Please hold the driving camera on the front deck of an outdoor robot, 200 a year.

The camera is a round sealed case, 42 mm across, 30 mm long and 45 g. Its axis lies 37 mm above the deck and points forward. Take the middle of its back face, projected on to the deck, as datum. In the back face are two M3 threads, 5 mm left and right of the axis and 10 mm below it. The lead leaves the same face on the axis through a 7 mm boss.

The deck offers two M4 threads, 18 mm ahead of the datum and 10 mm to each side. A cable gland stands close by, its edge 24 mm from the middle. The camera must not shake on rough ground, and it will be knocked.

The camera's threads are in its back and the deck's threads lie under its belly, so an angle with its foot pointing forward joins them by the shortest way. I laser-cut it from 2 mm 5052-H32, fold it once and anodise it black.

The foot reaches 26 mm ahead of the camera's back. The camera's underside is 16 mm above the deck, so low M4 button heads fit beneath it. They go in before the camera does.

The upright stops 32 mm above the deck. That covers the M3 holes at 27 mm and stays 1.5 mm below the lead's boss, so it needs no notch. It is 34 mm wide, which spreads the foot against knocks and leaves 7 mm to the gland. Holes of 4.5 and 3.4 mm give a little room to square up the camera.

The model, in CadQuery:

```python
"""Front camera bracket. x from the camera's back face, z from the deck"""

import cadquery as cq

CLEAR = {2: 2.4, 2.5: 2.9, 3: 3.4, 4: 4.5, 5: 5.5, 6: 6.6, 8: 9}
BEND_R = 2
DECK_TOP = 180
FRONT_CAMERA_AT = (-214, 217)
CAMERA_SCREWS = [(-5, 10), (5, 10)]
CAMERA_FOOT = [(-232, -10), (-232, 10)]
SHEET_T = 2

high = FRONT_CAMERA_AT[1] - DECK_TOP

bracket = (
    cq.Workplane("XZ")
    .polyline([
        (-26, 0),
        (SHEET_T, 0),
        (SHEET_T, high - 5),
        (0, high - 5),
        (0, SHEET_T),
        (-26, SHEET_T),
    ])
    .close()
    .extrude(17, both=True)
    .edges(cq.selectors.NearestToPointSelector((0, 0, SHEET_T)))
    .fillet(BEND_R)
    .edges(cq.selectors.NearestToPointSelector((SHEET_T, 0, 0)))
    .fillet(BEND_R + SHEET_T)
)

foot_holes = (
    cq.Workplane("XY")
    .pushPoints([(x - FRONT_CAMERA_AT[0], y) for x, y in CAMERA_FOOT])
    .circle(CLEAR[4] / 2)
    .extrude(SHEET_T)
)
camera_holes = (
    cq.Workplane("YZ")
    .pushPoints([(y, high - down) for y, down in CAMERA_SCREWS])
    .circle(CLEAR[3] / 2)
    .extrude(SHEET_T)
)

result = bracket.cut(foot_holes).cut(camera_holes)
```
